Middle section of a servo housing, 200,000 a year. It holds motor, potentiometer and gear pin, setting the gear centres. Origin: housing centre at the lower seam; upper seam z 10.2 mm.

Motor at y 6.2: 10 mm can, 8 mm flats, 4 mm nose. Potentiometer at y -5.5: 9.5 mm body, 4 mm bush, 1.2 mm peg at y -9.3. Both seat at z 9.2 from below. Pin at y 0.5: 1 x 12 mm, foot z 7.4, top end held in the upper cover from z 18.5, 51 N sideways at z 16.1; a gear rests at z 10.15. Four 1 mm screws at x ±4.8, y ±10.3. Lips 0.5 mm high: lower cover's 11.3 x 22.3 mm; upper cover's recess 11.2 x 22.2 mm. Board 10.2 x 12.4 mm at y -4.15, top z 0.6. Lead 0.9 mm thick, tugged, on a floor falling 18° outwards from y -9.9, z -3.55, in a 4.4 mm notch. Must pass a 23.5 x 12.5 mm cut-out.

Gear centres matter most, so one 0.8 mm deck holds all three bores and a single moulding tool sets them. PA6-GF30 is stiff enough for that deck and for its share of the pin's side load; the upper cover takes about two thirds. The pin presses into a 0.99 mm bore and is held over 2.6 mm, in a seat that reaches below the deck and ends in a small pad for the gear.

Motor nose and potentiometer bush press lightly into bores 0.04 mm under size. A cross wall and two ribs, 5 mm deep, hold the motor's flats against its torque; three ribs and an arc grip the potentiometer, and the peg's hole clocks it. Four more ribs stop 0.12 mm above the board.

A tongue reaches down into the notch and leaves 0.7 mm for the 0.9 mm lead, to hold a tug there. With 0.6 degrees of draft the lower rim measures 12.2 x 23.2 mm and still passes the cut-out.

CAD program (FreeCAD, mm):

```python
"""Middle case."""

import math
import FreeCAD as App
import Part
from FreeCAD import Vector

CASE_W, CASE_L, CASE_R = 12, 23, 0.6  # at the upper seam
BOTTOM_H = 4.4
MIDDLE_H = 10.2
SEAM_BREAK = 0.1
WALL = 0.85
DECK = 0.8
INNER_R = 0.25
DECK_DROP = 0.2  # the deck lies below the upper seam
DRAFT = 0.6  # degrees
PLAY = 0.12  # of lips and trapped parts, whose sizes stray by 0.1
LIP_STEP, LIP_H, LIP_PLAY = 0.4, 0.5, PLAY / 2  # stepped lips at both seams
NOTCH_W, TONGUE_BACK = 4.4, 0.25  # way out for the lead
TONGUE_T, RAMP_Y, RAMP_ANGLE = 0.85, -9.9, 18  # the floor falls toward the notch
LEAD_PINCH = 0.2  # the tongue squeezes the lead, so that a pull stays off its solder joints
SCREW_X, SCREW_Y = 4.8, 10.3
POST_R = 1.2
SCREW_FREE_D = 1.1
RIB_T, DIVIDER_H, MOTOR_RIB_X = 0.8, 5, 1.5
CHAMFER, SMALL_CHAMFER = 0.15, 0.08  # lead-ins
STAGE_1 = (0.2, 9, 48)
STAGE_4 = (0.375, 8, 24)
FACE_1, FACE_2, FACE_3, FACE_4 = 0.8, 0.95, 1.55, 3.85  # wheel widths
END_FLOAT = 0.2
WHEEL_GAP = 0.25
PAD_H = 0.15
PINION_OVER = 0.25  # the last pinion stands above its wheel
PIN_GRIP = 0.01
SEAT_GRIP = 0.04
CRUSH = 0.04
PIN_D, PIN_L, PIN_SEAT_D, PIN_TOP_L = 1, 12, 2.4, 1.1  # hardened dowel
MOTOR_FLATS = 8
MOTOR_NOSE_D = 4
POT_D = 9.5
POT_BUSH_D = 4
POT_RIB_W, POT_RIB_H, POT_ARC = 2.4, 2.6, 90  # three ribs and an arc grip it
POT_PEG_D = 1.2
POT_PEG_Y = -3.8
BOARD_W = 10.2
BOARD_L = 12.4
BOARD_T = 0.8
BOARD_Y, BOARD_Z = -4.15, 4.2  # middle and underside in the case
BOARD_RIB_Y, BOARD_LAP = -1.2, 0.55  # ribs that trap its edges
CORE_D = 0.9  # each core of the lead
CASE_SCREW = (1, 18, 2.2, 0.9)
SLOPE = math.tan(math.radians(DRAFT))
FLARE = MIDDLE_H * SLOPE
CENTRES = STAGE_4[0] * (STAGE_4[1] + STAGE_4[2]) / 2
OUTPUT_Y = (CASE_W - CASE_L) / 2
PIN_Y = OUTPUT_Y + CENTRES
MOTOR_Y = PIN_Y + STAGE_1[0] * (STAGE_1[1] + STAGE_1[2]) / 2
SCREW_PLACES = [(sx * SCREW_X, sy * SCREW_Y) for sx in (1, -1) for sy in (-1, 1)]
CASE_Z = CASE_SCREW[3]  # the servo stands on its screw heads
LOWER_SEAM_Z = CASE_Z + BOTTOM_H
UPPER_SEAM_Z = LOWER_SEAM_Z + MIDDLE_H
DECK_Z = UPPER_SEAM_Z - DECK_DROP
SEAT_Z = DECK_Z - DECK
GEAR_1_Z = DECK_Z + PAD_H
GEAR_2_Z = GEAR_1_Z + FACE_1 + WHEEL_GAP
GEAR_3_Z = GEAR_2_Z + FACE_2 + WHEEL_GAP
OUTPUT_Z = GEAR_3_Z + FACE_3 + WHEEL_GAP
SOCKET_Z = OUTPUT_Z + FACE_4 + PINION_OVER + END_FLOAT
PIN_Z = SOCKET_Z + PIN_TOP_L - END_FLOAT - PIN_L
UP = Vector(0, 0, 1)


def rims(part, z, radius):
    """The round edges of that radius at height z."""
    return [e for e in part.Edges if isinstance(e.Curve, Part.Circle)
            and abs(e.Curve.Center.z - z) < 1e-4 and abs(e.Curve.Radius - radius) < 0.02]


def level_edges(part, z):
    """The edges that lie flat at height z."""
    return [e for e in part.Edges if abs(e.CenterOfMass.z - z) < 1e-4
            and all(abs(v.Z - z) < 1e-4 for v in e.Vertexes)]


def outline(z, corner):
    """A closed wire from the points of its +x +y corner, of which the middle three form an arc."""
    corners = []
    for sx, sy in ((1, 1), (-1, 1), (-1, -1), (1, -1)):
        points = [Vector(sx * x, sy * y, z) for x, y in corner]
        corners.append(points if sx * sy > 0 else points[::-1])
    m = len(corner) // 2
    edges = []
    for i, points in enumerate(corners):
        path = [corners[i - 1][-1]] + points
        edges += [Part.LineSegment(a, b).toShape() for a, b in zip(path[:m + 1], path[1:m + 1])]
        edges.append(Part.Arc(*points[m - 1:m + 2]).toShape())
        edges += [Part.LineSegment(a, b).toShape() for a, b in zip(points[m + 1:], points[m + 2:])]
    return Part.Wire(edges)


def case_plan(z, inset=0):
    x, y, r = CASE_W / 2 - inset, CASE_L / 2 - inset, CASE_R - inset
    k = r * (1 - math.sqrt(0.5))
    return outline(z, [(x, y - r), (x - k, y - k), (x - r, y)])


def room_plan(z, inset, post_r=POST_R):
    """The room between the walls and the four screw posts."""
    x, y = CASE_W / 2 - inset, CASE_L / 2 - inset
    k = post_r * math.sqrt(0.5)
    return outline(z, [
        (x, SCREW_Y - post_r),
        (SCREW_X, SCREW_Y - post_r),
        (SCREW_X - k, SCREW_Y - k),
        (SCREW_X - post_r, SCREW_Y),
        (SCREW_X - post_r, y),
    ])


def room_plans(mouth_z, floor_z, inset):
    """The two ends of a drafted room."""
    lean = abs(floor_z - mouth_z) * SLOPE
    return [room_plan(mouth_z, inset), room_plan(floor_z, inset + lean, POST_R + lean)]


def prism(plan, height):
    return Part.Face(plan).extrude(UP * height)


def rib(x, y, width, length, z, drop):
    """A drafted block about (x, y) that hangs down from height z."""
    ends = []
    for depth in (0, drop):
        a, b = width / 2 - depth * SLOPE, length / 2 - depth * SLOPE
        points = [Vector(x + i * a, y + j * b, z - depth) for i, j in ((-1, -1), (1, -1), (1, 1), (-1, 1))]
        ends.append(Part.makePolygon(points + points[:1]))
    return Part.makeLoft(ends, True, True)


def below_ramp(z, above=0):
    """The space under a plane so far above the floor under the lead; the case's underside lies at z."""
    place = App.Placement(Vector(0, RAMP_Y, z + WALL), App.Rotation(Vector(1, 0, 0), RAMP_ANGLE))
    return Part.makeBox(8, 8, 4, Vector(-4, -4, above - 4)).transformed(place.toMatrix())


def board_ribs(z, drop):
    """Four ribs that reach over the board's edges: two from the side walls, two from the end wall beside the tongue."""
    side_x, end_y = BOARD_W / 2 - BOARD_LAP, BOARD_Y - BOARD_L / 2 + BOARD_LAP
    side_w = (CASE_W - WALL) / 2 - side_x
    end_l = (CASE_L - WALL) / 2 + end_y
    ribs = []
    for side in (-1, 1):
        ribs.append(rib(side * (side_x + side_w / 2), BOARD_RIB_Y, side_w, RIB_T, z, drop))
        ribs.append(rib(side * (NOTCH_W / 2 - PLAY + RIB_T / 2), end_y - end_l / 2, RIB_T, end_l, z, drop))
    return ribs


deck_z, seat_z, pin_z = DECK_Z - LOWER_SEAM_Z, SEAT_Z - LOWER_SEAM_Z, PIN_Z - LOWER_SEAM_Z
case = Part.makeLoft([case_plan(0, -FLARE), case_plan(MIDDLE_H)], True, True)
case = case.makeChamfer(SEAM_BREAK, level_edges(case, 0))

# room for motor, potentiometer and board; rebate below, lip and sunk deck above
case = case.cut(Part.makeLoft(room_plans(0, seat_z, WALL - FLARE), True, True)).removeSplitter()
case = case.makeFillet(INNER_R, level_edges(case, seat_z))
case = case.cut(prism(room_plan(0, LIP_STEP - FLARE, POST_R - LIP_PLAY), LIP_H + PLAY))
lip = prism(room_plan(MIDDLE_H, LIP_STEP + LIP_PLAY, POST_R + LIP_PLAY), LIP_H)
lip = lip.cut(Part.makeBox(CASE_W - 2 * WALL, CASE_L - 2 * WALL, LIP_H + 2,
                           Vector(WALL - CASE_W / 2, WALL - CASE_L / 2, MIDDLE_H - 1)))
case = case.fuse(lip.Solids).removeSplitter()
case = case.cut(prism(room_plan(deck_z, WALL, POST_R + LIP_PLAY), DECK_DROP)).removeSplitter()

# tongue that closes the notch and pinches the lead
tongue = rib(0, -CASE_L / 2 - FLARE + TONGUE_BACK + TONGUE_T / 2,
             NOTCH_W - 2 * LIP_PLAY + 2 * seat_z * SLOPE, TONGUE_T + 2 * seat_z * SLOPE,
             seat_z, seat_z + BOTTOM_H)
tongue = tongue.cut(below_ramp(-BOTTOM_H, CORE_D - LEAD_PINCH))
case = case.fuse(tongue).removeSplitter()

# cross wall and two ribs that hold the motor by its flats
motor_ribs = [rib(0, MOTOR_Y - (MOTOR_FLATS + WALL) / 2, CASE_W - WALL, WALL, seat_z, DIVIDER_H)]
for side in (-1, 1):
    motor_ribs.append(rib(side * MOTOR_RIB_X, MOTOR_Y + (MOTOR_FLATS + WALL) / 2, RIB_T, WALL, seat_z, DIVIDER_H))
case = case.fuse(motor_ribs).removeSplitter()

# three ribs and an arc that grip the potentiometer
pot_z = seat_z - POT_RIB_H
pot_place = Vector(0, OUTPUT_Y, pot_z)
reach = (CASE_W - WALL) / 2
cross_rib = Part.makeBox(2 * reach, POT_RIB_W, POT_RIB_H, Vector(-reach, OUTPUT_Y - POT_RIB_W / 2, pot_z))
end_rib = Part.makeBox(POT_RIB_W, reach, POT_RIB_H, Vector(-POT_RIB_W / 2, OUTPUT_Y - reach, pot_z))
arc = Part.makeCylinder(POT_D / 2 + RIB_T, POT_RIB_H, pot_place, UP, POT_ARC)
arc.rotate(pot_place, UP, 90 - POT_ARC / 2)
pot_bore = Part.makeCylinder((POT_D - CRUSH) / 2, POT_RIB_H, pot_place)
grips = []
for grip in (cross_rib, end_rib, arc):
    grips += grip.cut(pot_bore).Solids
case = case.fuse(grips).removeSplitter()
case = case.cut(Part.makeCone(POT_D / 2 + CHAMFER, POT_D / 2 - CHAMFER, 2 * CHAMFER, pot_place))

# ribs for the board
case = case.fuse(board_ribs(seat_z, seat_z + BOTTOM_H - BOARD_Z - BOARD_T - PLAY)).removeSplitter()

# press seat of the gear pin, with the first gear's thrust pad
seat_h = seat_z - pin_z + WALL
seat = Part.makeCone(PIN_SEAT_D / 2 - seat_h * SLOPE, PIN_SEAT_D / 2, seat_h, Vector(0, PIN_Y, seat_z - seat_h))
pad = Part.makeCylinder(PIN_SEAT_D / 2, PAD_H, Vector(0, PIN_Y, deck_z))
case = case.fuse([seat, pad]).removeSplitter()
case = case.cut(Part.makeCylinder((PIN_D - PIN_GRIP) / 2, PIN_L, Vector(0, PIN_Y, pin_z))).removeSplitter()
case = case.makeChamfer(CHAMFER, rims(case, deck_z + PAD_H, (PIN_D - PIN_GRIP) / 2))

# deck bores for the motor's nose and the potentiometer's bush and peg
for y, d in ((MOTOR_Y, MOTOR_NOSE_D - SEAT_GRIP), (OUTPUT_Y, POT_BUSH_D - SEAT_GRIP), (OUTPUT_Y + POT_PEG_Y, POT_PEG_D + PLAY)):
    case = case.cut(Part.makeCylinder(d / 2, DECK, Vector(0, y, seat_z))).removeSplitter()
    case = case.makeChamfer(CHAMFER, rims(case, seat_z, d / 2))
for x, y in SCREW_PLACES:
    case = case.cut(Part.makeCylinder(SCREW_FREE_D / 2, MIDDLE_H, Vector(x, y, 0)))
case = case.removeSplitter()
case = case.makeChamfer(SMALL_CHAMFER, rims(case, 0, SCREW_FREE_D / 2))

result = case
Part.show(result)
```
